- Closes the front of a roller brush's hood and carries what sits there.
- Coordinates: x from the middle, z above the glass.
- End covers behind it: M5 at x ±472, z 163 and 243. They carry the brush and its motor, and only this wall and the rear one hold them.
- Hood: its slope meets the wall at z 266.
- Two sensor brackets in front and two ribs behind: M5 at x ±239 and ±279, z 196. Each pair passes up to 80 N when the head lands on its stops. A 10 mm cable plug passes midway between each pair.
- Water: a supply bar lies in front. Seven G1/8 fittings reach it from behind at z 142, x 0, ±75, ±225 and ±375.
- Rubber skirt, 886 mm long: M4 at z 122, x ±100, ±260 and ±420.
- Constant spray. The head is lifted by hand, so mass counts.
- 200 a year.

Ribs and hood stiffen the head, but the wall does more than close the front and hold small parts: it carries its share of the end covers, brush and motor out from the ribs. Even if a pair's whole 80 N came from one end cover, 213 mm away, that is 17 N m, and under 5 MPa in a wall 136 mm high and 1.2 mm thick. A flat 5052 sheet, 1.2 mm thick, is enough and weighs about 0.5 kg. The laser cuts it in one run with no bends, and it is powder coated.

It is 978 mm wide to reach the end covers. Below z 130 it narrows to the skirt's 886 mm, and it ends at z 112, 10 mm under the skirt's screws. Those six screws go into pressed-in nuts, because 1.2 mm is too thin for a thread.

The seven water holes are 10.2 mm, so a G1/8 thread passes and the fittings clamp the bar against the wall. The cable holes are 11 mm, and the plugs go through without being cut off their leads.

The part in OpenSCAD (millimetres):

```openscad
// Front wall. The outer face is y = 0.

$fn = 96;

SKIN = 1.2;
CLEAR_M5 = 5.5;
CLINCH_M4 = 5.4;  // hole
M8_PLUG = 10;
HOOD_EAVE = 266;
WALL_X = 489;
WALL_BOTTOM = 130;
WALL_SCREW_X = 472;
WALL_SCREW_Z = [163, 243];
BAR_Z = 142;
BAR_HOLE = 10.2;
NOZZLE_X = [-375, -225, -75, 75, 225, 375];
SKIRT_L = 886;
SKIRT_SCREW_X = [-420, -260, -100, 100, 260, 420];
SKIRT_SCREW_Z = 122;
SENSOR_X = 259;
FOOT_SCREWS = 40;
FOOT_SCREW_Z = 196;
LEAD_HOLE = M8_PLUG + 1;
ROUND = 2;
SIDES = [1, -1];  // left, right

function both(w) = [-w / 2, w / 2];

FOOT_HOLES = [for (s = SIDES, u = both(FOOT_SCREWS)) [s * SENSOR_X + u, FOOT_SCREW_Z]];
WALL_HOLES = [for (s = SIDES, z = WALL_SCREW_Z) [s * WALL_SCREW_X, z]];

low = SKIRT_SCREW_Z - 10;

// The wall with its lower corners rounded and its top corners sharp.
module outline() {
    x = SKIRT_L / 2;
    top = HOOD_EAVE + 2 * ROUND;
    difference() {
        offset(r = ROUND) offset(delta = -ROUND)
            polygon([
                [x, low], [x, WALL_BOTTOM], [WALL_X, WALL_BOTTOM], [WALL_X, top],
                [-WALL_X, top], [-WALL_X, WALL_BOTTOM], [-x, WALL_BOTTOM], [-x, low]
            ]);
        translate([-WALL_X - 1, HOOD_EAVE])
            square([2 * WALL_X + 2, 3 * ROUND]);
    }
}

// Holes through the wall, at [x, z].
module pierce(spots, d) {
    for (p = spots) translate(p) circle(d = d);
}

translate([0, SKIN, 0]) rotate([90, 0, 0])
    linear_extrude(SKIN)
        difference() {
            outline();
            pierce(concat(FOOT_HOLES, WALL_HOLES), CLEAR_M5);
            pierce([for (s = SIDES) [s * SENSOR_X, FOOT_SCREW_Z]], LEAD_HOLE);
            pierce([for (x = concat([0], NOZZLE_X)) [x, BAR_Z]], BAR_HOLE);
            pierce([for (x = SKIRT_SCREW_X) [x, SKIRT_SCREW_Z]], CLINCH_M4);
        }
```
